- Covers the sawn end of an aluminium payload rail on a robot's deck, so that hands and straps don't catch on it.
- The rail is 30 mm wide and 15 high, with an open T-slot on top. Datum: the middle of its underside, at the cut end.
- Two round ports of 3 mm run lengthwise through the rail at y ±11.9, z 3.1. They are left as extruded, so their size scatters.
- The painted deck lies at z 0; a deck screw begins 20 mm out from the rail's end.
- It is pushed on by hand, without tools, and comes off when nuts are slid into the slot.
- Sun, rain, knocks, -10 to 40 °C.
- 1,200 a year.

At 1,200 a year a small mould is justified, and TPU survives knocks and can be pulled off and pushed on again.

The cap is a wedge of the rail's own width. It reaches 16.6 mm out at the foot and 8 at the top, so a strap slides up it, and it stays short of the deck screw. Its underside is 0.4 mm above the deck, which keeps it off the paint.

Two pins, 5 mm long, go into the ports. A plain pin would be loose in one port and jam in the next. So each has a core of 2.5 mm with four thin ribs, 3.5 mm across, that taper toward the tip and are squashed as far as the port demands. In a 3 mm port the core has 0.25 mm to spare all round, which gives the ribs room and lets the blunt tip find its way in. A core of 3.05 mm would be 0.05 mm thicker than the port: the ribs would have no room, and the tip would catch on the port's edge.

The cap is hollow from the back with 2 mm walls, thickened only behind the pins. The mould parts at that back face, and the outside has 1° of draft.

The part in build123d (millimetres):

```python
"""Rail cap."""

from build123d import *

ENDS = (-1, 1)
RAIL_W = 30
RAIL_H = 15
PORT_D, PORT_Y, PORT_Z = 3, 11.9, 3.1  # for the caps' pins
CAP_TOP, CAP_FOOT, CAP_WALL, CAP_PIN, CAP_DRAFT, CAP_LIFT = 8, 17, 2, 5, 1, 0.4
CAP_CORE, CAP_RIBS, CAP_RIB_T = PORT_D - 0.5, 3.5, 0.8  # the pins' ribs take up the scatter of the raw ports
HIGH = (Align.CENTER, Align.CENTER, Align.MAX)


def outline(points):
    """A flat face through corners (x, y) or (x, y, radius)."""
    with BuildSketch() as shape:
        Polygon(*[p[:2] for p in points], align=None)
        for p in points:
            if len(p) > 2:
                fillet(shape.vertices().sort_by_distance((p[0], p[1], 0))[0], p[2])
    face = shape.face()
    return face if face.normal_at().Z > 0 else -face


def mirrored(half):
    """A whole outline from the corners of its +x half, listed from the bottom up."""
    return half + [(-p[0], *p[1:]) for p in reversed(half)]


def at(origin, up, x=None):
    """The place of a piece whose z points along up."""
    return Plane(origin, x_dir=x, z_dir=up).location


def cap_wedge(inset):
    """The cap's drafted wedge along +x, or with an inset its hollow."""
    slope = (CAP_FOOT - CAP_TOP) / RAIL_H
    with BuildPart() as wedge:
        with BuildSketch(Plane.YZ):
            with Locations((0, (RAIL_H + CAP_LIFT) / 2)):
                RectangleRounded(RAIL_W - 2 * inset, RAIL_H - CAP_LIFT - 2 * inset, 1)
        extrude(amount=CAP_FOOT, taper=CAP_DRAFT)
        split(bisect_by=Plane((CAP_FOOT, 0, 0), z_dir=(1, 0, slope)).offset(-inset), keep=Keep.BOTTOM)
    return wedge.part


def cap_pin():
    """A pin below z = 0, with four ribs that rise from its tip."""
    rib = outline(mirrored([(CAP_CORE / 2 - 0.3, -CAP_PIN), (CAP_RIBS / 2, 2 - CAP_PIN), (CAP_RIBS / 2, 0)]))
    with BuildPart() as ribbed:
        Cylinder(CAP_CORE / 2, CAP_PIN, align=HIGH)
        extrude([plane * rib for plane in (Plane.XZ, Plane.YZ)], CAP_RIB_T / 2, both=True)
    return ribbed.part


with BuildPart() as cap:
    add(cap_wedge(0))
    add(cap_wedge(CAP_WALL), mode=Mode.SUBTRACT)
    with BuildSketch(Plane.YZ):
        with Locations([(s * (PORT_Y + PORT_D / 2), PORT_Z - PORT_D / 2) for s in ENDS]):
            RectangleRounded(2 * CAP_RIBS, 2 * CAP_RIBS, PORT_D / 2)
    extrude(amount=CAP_FOOT, taper=-CAP_DRAFT)
    add(cap_wedge(0), mode=Mode.INTERSECT)
    with Locations([at((0, s * PORT_Y, PORT_Z), (1, 0, 0)) for s in ENDS]):
        add(cap_pin())

result = cap.part
```
